Two ball bushings sit in one 32 mm bore and run on a 20 mm rod. Circlips hold them in from both ends, 104 mm apart between their inner faces, and each bushing is 42 mm long. Something has to keep the bushings apart and bring them grease.

The grease comes through an M6 hole in the side of the bore, halfway between the circlips, and should reach the rod between the two bushings. The part may end up turned to any angle when it is dropped in, and nobody can see it afterwards. It must not touch the rod, which slides through it by 100 mm at 30 mm/s. Apart from keeping the bushings in place it carries no load. There are two such bores in each machine, so we need 40 a year.

Between the bushings there is 104 - 2 x 42 = 20 mm. The ring is 19.8 mm long, so the circlips still go in, and the bushings can hardly shift.

Grease has to find its way at any angle. A groove 6 mm wide and 1.9 mm deep runs round the middle, opposite the grease hole, and a 3 mm hole drilled right across opens it to the inside at two places. From there grease fills the space around the rod and reaches both bushings. They have end seals, so how well it gets past the lips is to be tested.

The 22 mm bore stays 1 mm clear of the rod all round. Outside, 31.8 mm slides into the seat by hand. Under the groove the wall is still 3 mm, ample for a spacer.

With hardly any load, 6061 is strong enough and quick to cut. Forty a year are turned from tube, which saves most of the boring, and cross-drilled.

CAD program (build123d, mm):

```python
"""Lantern ring."""

from build123d import *

ZERO = Vector(0, 0, 0)
RIGHT, BACK, UP = Vector(1, 0, 0), Vector(0, 1, 0), Vector(0, 0, 1)


def both(size, middle=0):
    return middle - size, middle + size


def about(size, middle=0):
    return both(size / 2, middle)


def several(value):
    return list(value) if isinstance(value, (list, tuple, range)) else [value]


def at(point, way=UP, x=None):
    """The place of a piece whose z axis points that way."""
    x = x or (BACK if abs(way.X) > 0.999 else RIGHT - way * way.X)
    return Plane(point, x, way).location


def on(points, way=UP, x=None):
    return [at(point, way, x) for point in several(points)]


BUSHING_D = 32
LANTERN_L, LANTERN_BORE, LANTERN_GROOVE, LANTERN_HOLE = 19.8, 22, (28, 6), 3


def boss(d, length, points=ZERO, way=UP, mode=Mode.ADD):
    with Locations(*on(points, way)):
        Cylinder(d / 2, length, align=(Align.CENTER, Align.CENTER, Align.MIN), mode=mode)


def bore(d, depth, points=ZERO, way=UP):
    boss(d, depth, points, way, Mode.SUBTRACT)


def outline(corners, plane=Plane.XY):
    """A sketch through corners (x, y) or (x, y, radius)."""
    with BuildSketch(plane) as sketch:
        points = [tuple(corner)[:2] for corner in corners]
        turn = sum(a[0] * b[1] - a[1] * b[0] for a, b in zip(points, points[1:] + points[:1]))
        Polygon(*points[::1 if turn > 0 else -1], align=None)
        for x, y, r in [corner for corner in corners if len(corner) == 3]:
            fillet(sketch.vertices().sort_by_distance((x, y, 0))[0], r)
    return sketch.sketch


def turned(corners, point=ZERO, way=UP, mode=Mode.ADD):
    """Revolves corners (diameter, height) or (diameter, height, radius) about the axis through the point."""
    place = Plane(at(point, way))
    section = outline([(d / 2, *rest) for d, *rest in corners], Plane(point, place.x_dir, -place.y_dir))
    revolve(section, Axis(point, way), mode=mode)


d, root, (low, high) = BUSHING_D - 0.2, LANTERN_GROOVE[0], about(LANTERN_GROOVE[1], LANTERN_L / 2)
with BuildPart() as ring:
    turned([(LANTERN_BORE, 0), (d, 0), (d, low), (root, low), (root, high), (d, high), (d, LANTERN_L), (LANTERN_BORE, LANTERN_L)])
    bore(LANTERN_HOLE, d, Vector(0, -d / 2, LANTERN_L / 2), BACK)

result = ring.part
```
